Inside a robot's wrist, a thin flexible steel cup passes the gear's torque to an output hub. Screws hold the cup's boss to the hub, and their heads need something that ties them together and spreads their pressure.

- Cup's boss: 27.2 mm across, 3.6 thick, with a 10 mm bore and six holes for M5 on a 19 mm circle. The screws' heads are 8.5 mm across.
- The hub's centring spigot ends 0.6 mm below the boss's top.
- Room above the boss: 38 mm across and 17 high, screw heads included.
- Torque through the joint: 43 N m at peak, either way.
- It runs in clean grease. 300 a year are needed.

A flat ring is all that this takes, so I laser-cut it from 2 mm mild steel S235. With the 5 mm screw heads it stands 7 mm above the boss, well inside the 17 available.

The heads reach out to 27.5 mm across the circle. The ring is 28, so each has full support to its edge. The bore is 9 mm, smaller than the boss's own, which leaves 2.25 mm of metal inside the screw holes. It can overhang there because the hub's spigot stops short of it.

Six 5.5 mm holes match the 19 mm circle, with 4 mm between neighbours. The 43 N m is 4.5 kN at the screws' radius. It passes by friction under the boss, and the ring only has to keep the six clamping forces even.

The part in CadQuery (millimetres):

```python
"""Clamp ring."""

import cadquery as cq

CLEAR = {3: 3.4, 4: 4.5, 5: 5.5, 6: 6.6, 8: 9, 10: 11, 16: 18}

WAVE_OUT_SCREW = 5
CLAMP_T = 2
CLAMP_D, CLAMP_BORE = 28, 9

result = (
    cq.Workplane("XY")
    .circle(CLAMP_D / 2)
    .circle(CLAMP_BORE / 2)
    .extrude(CLAMP_T)
    .cut(
        cq.Workplane("XY")
        .polarArray(19 / 2, 0, 360, 6)
        .circle(CLEAR[WAVE_OUT_SCREW] / 2)
        .extrude(CLAMP_T)
    )
)
```
